- An operator turns this about twice a week to set a loader's gripper to a new format.
- It sits on the end of a Tr12 × 3 lead screw: a journal 8 mm in diameter, 22 mm long from the support's face, with a flat 0.5 mm deep.
- The setting moves with up to 100 N along the screw.
- On one of the two spindles, a web passes 29 mm from the axis over the first 4 mm from the support.
- On that same spindle only the wheel's hub, against the support's face, keeps the screw from being drawn inward, so it takes those 100 N.
- The wheel must come off for service, with hand tools.
- Oily fingers or gloves are normal.
- Two on each machine, 24 a year.

At 30 % screw efficiency, 100 N needs 100 × 3 / (2π × 0.3) = 160 N·mm. The hub's face rubs on the support at a mean radius of 7 mm; with a friction of 0.15 that adds 100 × 0.15 × 7 = 105 N·mm. A wheel of 40 mm diameter asks 265 / 20 = 13 N at the rim, which fingers can give, and it stays clear of the web.

The rim takes up only the outer 11 mm. Behind it a 20 mm hub leaves an M5 set screw open to a key from the side. The screw bears on the journal's flat, so it can't slip round and its mark doesn't jam the wheel. Endways only its grip holds: tightened to 2 N·m, with thread lock, it presses with about 2000 / (0.2 × 5) = 2000 N, and at a friction of 0.1 on flat and bore that holds 2 × 0.1 × 2000 = 400 N against the 100 N.

Eight shallow scallops, 2.5 mm deep, give oily fingers a hold.

It is turned from 6061-T6 bar with a reamed bore; then the scallops are milled and the thread is tapped.

The model, in OpenSCAD:

```openscad
// Handwheel.

$fn = 96;
eps = 0.01;

JOURNAL_D = 8;
WHEEL_D = 40;
WHEEL_HUB = 20;
WHEEL_L = 22;
WHEEL_RIM = 11;

// The half section of the wheel, from [diameter, z] corners.
WHEEL_OUTLINE = [
    [JOURNAL_D, 0],
    [WHEEL_HUB, 0],
    [WHEEL_HUB, WHEEL_L - WHEEL_RIM],
    [WHEEL_D - 2, WHEEL_L - WHEEL_RIM],
    [WHEEL_D, WHEEL_L - WHEEL_RIM + 1],
    [WHEEL_D, WHEEL_L - 1],
    [WHEEL_D - 2, WHEEL_L],
    [JOURNAL_D, WHEEL_L]
];
WHEEL_SCREW_Z = (WHEEL_L - WHEEL_RIM) / 2;
WHEEL_SCREW_D = 5;
WHEEL_SCREW_DEPTH = WHEEL_HUB / 2 - 3;

GRIPS = 8;
GRIP_R = 5.5;

// A turned piece, from the [diameter, z] corners of its half section.
module turned(outline) {
    rotate_extrude()
        polygon([for (p = outline) [p[0] / 2, p[1]]]);
}

module finger_grips() {
    for (i = [0 : GRIPS - 1])
        rotate([0, 0, 22.5 + i * 360 / GRIPS])
            translate([WHEEL_D / 2 + 3, 0, -eps])
                cylinder(r = GRIP_R, h = WHEEL_L + 2 * eps);
}

module set_screw_hole() {
    translate([WHEEL_HUB / 2 - WHEEL_SCREW_DEPTH, 0, WHEEL_SCREW_Z])
        rotate([0, 90, 0])
            cylinder(d = WHEEL_SCREW_D, h = WHEEL_SCREW_DEPTH + eps);
}

module handwheel() {
    difference() {
        turned(WHEEL_OUTLINE);
        finger_grips();
        set_screw_hole();
    }
}

handwheel();
```
